Sheet-metal hopper sections are joined end to end by lever rings, and opened daily without tools. Each section's end needs a stiff flange; 240 are needed a year.

Radii are from the hopper's axis, heights from the joint's middle plane.

- The section is a shell of 125 outside radius and 1.52 wall, not perfectly round. Its edge ends level with the flange's face, and the two stay joined for good.
- A gasket holds the two faces 3 apart. Its outer lip fits over a radius of 134.5, and reaches 4.5 from the middle plane.
- The ring's inner flanks are straight: 7.15 from the middle plane at radius 134.5, and 10.9 at 127.
- Powder for food passes inside; no ledge may hold it.
- The joint carries about 5 kg from above.

The ring pulls two flanges together by its sloping flanks, so the flange needs a true cone on its back and a flat face. Thin sheet can't hold either after welding; a turned ring can, and it also pulls the shell round.

I turn it from 10 inch schedule 80S pipe in 316L, 273 outside and 247.7 inside. The finished 269 and 250.4 lie just within that wall, so little is cut away, where a disc of plate would lose its whole middle. Pipe may be 12.5% under its nominal wall, though, which makes it 250.8 inside, too wide for the bore to clean up; I order it with at most 249.5 inside.

The back slopes at 26.6° like the ring's flank: 9.4 high at radius 127 and 5.65 at 134.5. A 1 mm radius on its outer edge eases the ring on. The bore is 0.2 larger in radius than the shell and has a small lead-in. The shell passes right through to the face, so only its own smooth wall meets the powder.

CAD program (CadQuery, mm):

```python
"""Rim. Its face lies at z = 0, 1.5 from the joint's middle plane, and its back points to +z."""

import math

import cadquery as cq

EDGE = 0.3
HOPPER_R = 125
RIM_R, RIM_ROOT, RIM_PLAY = 134.5, 2, 0.2
RIM_GASKET = 3
BAND_R = 137
BAND_FACE = 6.4
BAND_SLOPE = 0.5
BAND_T = 1
RIM_ROUND = 1


def flank(r):
    """Half the inside height of the clamp band at a radius."""
    return BAND_FACE + (BAND_R - BAND_T - r) * BAND_SLOPE


bore, root = HOPPER_R + RIM_PLAY, HOPPER_R + RIM_ROOT
top = flank(root) - RIM_GASKET / 2
corner = flank(RIM_R) - RIM_GASKET / 2
turn = math.atan2(1, BAND_SLOPE)  # from the rim's outside to its flank
setback = RIM_ROUND * math.tan(turn / 2)

result = (
    cq.Workplane("XZ")
    .moveTo(bore, 0)
    .lineTo(RIM_R, 0)
    .lineTo(RIM_R, corner - setback)
    .tangentArcPoint(
        (RIM_R - setback * math.sin(turn), corner + setback * math.cos(turn)),
        relative=False,
    )
    .lineTo(root, top)
    .lineTo(bore + EDGE, top)
    .lineTo(bore, top - EDGE)  # lead-in for the shell
    .close()
    .revolve(360, (0, 0, 0), (0, 1, 0))
)
```
